- Ends the upward tilt of a monitor head at 76 degrees from flat, and anchors a balance spring. One on each of two hinge shafts: 40,000 a year.
- Datum: shaft axis; x forward, z up, mm.
- Shaft: 8 mm with two flats 6 mm apart, horizontal when the head is flat. It turns with the head, the screen swinging to face forward.
- The head is keyed to the shaft, and this piece too. Each fit has 0.15 mm of play and lags 1.65 degrees.
- It must meet the front face of a fixed steel web at x -12.5, 10 mm below the axis.
- Load there: 40 N on the head's lower edge comes to 320 N on each piece.
- The spring's hook is 1.8 mm wire, parallel to the axis and 11 mm from it, pulling with 50 N.
- A cover's inside face is at x 9.7.
- It lies against an 18 mm washer.

A flat blank can be stop and spring anchor at once. The hub is 18 mm across, like the washer beside it, and runs out into one nose with a 2 mm tip radius centred 14.5 mm from the axis. Flat, the nose points down and forward and stays inside x 9.2, 0.5 mm clear of the cover. At 76 degrees its round tip touches the web 10 mm below the axis.

The nose stands at 64 degrees to the flats. That angle already allows for both keyed fits lagging, 3.3 degrees together, so the stop comes at 76 degrees under load.

320 N at 10 mm is 3.2 N m on flats only 2 mm thick, roughly 170 MPa mean bearing pressure with more at the edges. So it is C45 steel, hardened to 45 HRC.

The 2.5 mm hook hole lies in line with the nose, since the hub itself ends 9 mm from the axis. Being flat, the same piece turns over for the other shaft.

The model, in CadQuery:

```python
"""Stop washer. Its nose meets the upright's web when the head is tilted right up, and its hole takes the hook of a balance spring. Drawn lying down: x is forward, y is up, and z runs along the shaft's axis."""

import math
import cadquery as cq

TILT = 76
STEEL = 2.5
SHAFT_D = 8
SHAFT_FLATS = 6
KEYED_PLAY = 0.15
LASH = math.degrees(math.asin((SHAFT_FLATS + KEYED_PLAY) / SHAFT_D) - math.asin(SHAFT_FLATS / SHAFT_D))  # how far a piece turns on the flats before they bear
WASHER_D = 18
STOP_T = 2
STOP_NOSE = 2
STOP_ARM = 10
HOOK_ARM = 11
HOOK_HOLE = 2.5
WEB_X = -15
NOSE_X = WEB_X + STEEL + STOP_NOSE
NOSE_R = math.hypot(NOSE_X, STOP_ARM)
ahead = math.degrees(math.atan2(-STOP_ARM, NOSE_X)) + TILT - 2 * LASH  # it lags behind the head by two keyed fits


def polar(radius, angle, center=(0, 0)):
    a = math.radians(angle)
    return (center[0] + radius * math.cos(a), center[1] + radius * math.sin(a))


def keyed_section(thickness, play=0.0):
    flats = cq.Workplane("XY").rect(2 * SHAFT_D, SHAFT_FLATS + play).extrude(thickness)
    return cq.Workplane("XY").circle((SHAFT_D + play) / 2).extrude(thickness).intersect(flats)


NOSE = polar(NOSE_R, ahead)
spread = math.degrees(math.acos((WASHER_D / 2 - STOP_NOSE) / NOSE_R))
left, right = ahead + spread, ahead - spread

washer = (
    cq.Workplane("XY")
    .moveTo(*polar(WASHER_D / 2, left))
    .threePointArc(polar(WASHER_D / 2, ahead + 180), polar(WASHER_D / 2, right))
    .lineTo(*polar(STOP_NOSE, right, NOSE))
    .threePointArc(polar(STOP_NOSE, ahead, NOSE), polar(STOP_NOSE, left, NOSE))
    .close()
    .pushPoints([polar(HOOK_ARM, ahead)])
    .circle(HOOK_HOLE / 2)
    .extrude(STOP_T)
    .cut(keyed_section(STOP_T, KEYED_PLAY))
)

result = washer
```
